A sealing strip runs in a loop inside a linear axis. At each end something has to carry the two rollers that turn it back, and that is this part.

- It sits in a pocket 16.6 wide, 37.2 high and 15 deep, with 2.2 mm corner radii. The frame's flat end meets the pocket's mouth across the lowest 8 mm and at the outer side of the top. At the inner side of the top the cover stands 0.3 mm back, and the rest is open to the frame's inside.
- The strip is 12 × 1 mm. It enters and leaves through the mouth, with its two runs centred 16.4 mm above and below the pocket's middle, at 1.13 m/s. The upper run's edges lie in a groove 1.3 high, on both sides of a 10 mm gap between frame and cover. The lower run lies in a tunnel in the frame, 13 wide and 3 high. Both are centred on the strip.
- Two rollers, 10 mm across, 12 long, bore 3.1, turn on 3 mm pins 16 long. Their axes lie 5.7 mm inside the mouth.
- Strip tension is set by hand; allow 20 N.
- A new strip is pushed in blind from one run and must come out at the other by itself.
- Dust gets in, and nobody greases it.
- 6,000 a year.

A curved guide between two cheeks, 6,000 times a year, suits moulding. I use PA6-GF30, stiff enough for thin cheeks, and part the tool at the mouth so that it needs no slides.

The outside is 16.3 × 36.9 × 14.7, which leaves 0.3 mm of play in the pocket. Strip tension pulls the mouth against the frame, so no screw is needed. It bears there at three of its corners, and the pull passes between them.

Threading decides the inside. The floor curves round both rollers at a radius of 6.5 mm, against the rollers' 5. That leaves a channel of 1.5 mm for a 1 mm strip. Between the rollers it is open for 12 mm, but the bent strip springs outward and keeps its tip on the floor.

The same spring would spoil the way out into the groove. The tip leaves along the end wall, its outer face 17.5 mm from the pocket's middle, and the groove reaches only to 17.1. At a plain groove end the strip's edges would catch by over 0.4 mm, and it wouldn't thread by itself. So I ask the designer of frame and cover for a 1.2 mm chamfer on the groove's outer side, at both ends of both pieces; it reaches to 18.3. The lead-in lets the tip out to 17.9 and the fork's play adds 0.15, which the chamfer still takes in. The tunnel reaches only to 17.9, so by the same sum the tip could catch at a plain end there by 0.15, and I ask for a 0.5 mm chamfer on the tunnel's outer edge too, at both ends of the frame. Neither chamfer is there yet, and until the groove has its own, a new strip doesn't thread by itself. The cheeks are 12.4 apart at the floor and about 1.8 thick.

The pin holes run across the mould's pull, so both cheeks are drilled and reamed in line afterwards, 0.02 under the pins, which press in. The walls beyond the rollers are about 1 mm thick, and half that at the lead-in in the mouth, the thinnest place.

CAD program (CadQuery, mm):

```python
"""Roller fork. It lies in its pocket, and the strip draws its mouth against the frame's end."""

import math
import cadquery as cq

PRESS = 0.02
FRAME_H = 40
GROOVE_SUNK = 3
GROOVE_H = 1.3
TUNNEL_Z = 3.5
DOWEL_D = 3
STRIP_T = 1
STRIP_Z = FRAME_H - GROOVE_SUNK - GROOVE_H / 2
ROLLER_D = 10
ROLLER_AT = 5.7
ROLLER_SPAN = STRIP_Z - TUNNEL_Z - STRIP_T - ROLLER_D
POCKET_W, POCKET_H, POCKET_DEPTH, POCKET_R = 16.6, 37.2, 15, 2.2
FORK_PLAY, FORK_GAP, FORK_WEB, FORK_BEVEL, FORK_FILLET, FORK_DRAFT = 0.3, 12.4, 2.5, 4.5, 0.6, 0.5
FORK_W, FORK_L, FORK_DEPTH = POCKET_W - FORK_PLAY, POCKET_H - FORK_PLAY, POCKET_DEPTH - FORK_PLAY
ROLLER_Z = FORK_DEPTH - ROLLER_AT  # above the fork's back
GUIDE_R, GUIDE_DRAFT, GUIDE_LEAD_IN = ROLLER_Z - FORK_WEB, 1, 0.4  # the fork's floor leads a strip's tip round both rollers
SIDES = (1, -1)


def both_halves(half):
    """The outline whose right half is given from the bottom up."""
    return half + [(-a, b) for a, b in reversed(half)]


def fork_outside():
    """Its back lies on z = 0; it widens toward its mouth."""
    outline = cq.Sketch().rect(FORK_L, FORK_W).vertices().fillet(POCKET_R).reset()
    bevels = (
        cq.Workplane("YZ")
        .pushPoints([(s * FORK_L / 2, 0) for s in SIDES])
        .polygon(4, 2 * FORK_BEVEL)
        .extrude(FORK_W, both=True)
    )
    return (
        cq.Workplane("YX", origin=(0, 0, FORK_DEPTH))
        .placeSketch(outline)
        .extrude(FORK_DEPTH, taper=FORK_DRAFT)
        .cut(bevels)
    )


def fork_room():
    """Between the cheeks: a floor that curves round both rollers, and ends level with the tunnel's."""
    slope, deep = math.tan(math.radians(GUIDE_DRAFT)), FORK_DEPTH - FORK_WEB
    floor = ROLLER_SPAN / 2 + GUIDE_R * (1 - slope)
    mouth = floor + deep * slope
    points = both_halves([(floor, FORK_WEB), (mouth, FORK_DEPTH - GUIDE_LEAD_IN), (mouth + GUIDE_LEAD_IN, FORK_DEPTH)])
    guide = cq.Sketch().polygon(points + points[:1]).vertices("<Y").fillet(GUIDE_R).reset()
    gap = (
        cq.Workplane("XZ")
        .polyline(both_halves([(FORK_GAP / 2, FORK_WEB), (FORK_GAP / 2 + deep * math.tan(math.radians(FORK_DRAFT)), FORK_DEPTH)]))
        .close()
        .extrude(FORK_L, both=True)
    )
    return (
        cq.Workplane("YZ")
        .placeSketch(guide)
        .extrude(FORK_W, both=True)
        .intersect(gap)
        .edges()
        .filter(lambda edge: abs(edge.Center().x) > FORK_GAP / 4 and edge.Center().z < FORK_DEPTH - GUIDE_LEAD_IN)
        .fillet(FORK_FILLET)
    )


dowel_holes = (
    cq.Workplane("YZ")
    .pushPoints([(s * ROLLER_SPAN / 2, ROLLER_Z) for s in SIDES])
    .circle((DOWEL_D - PRESS) / 2)
    .extrude(FORK_W, both=True)
)

result = fork_outside().cut(fork_room()).cut(dowel_holes)
```
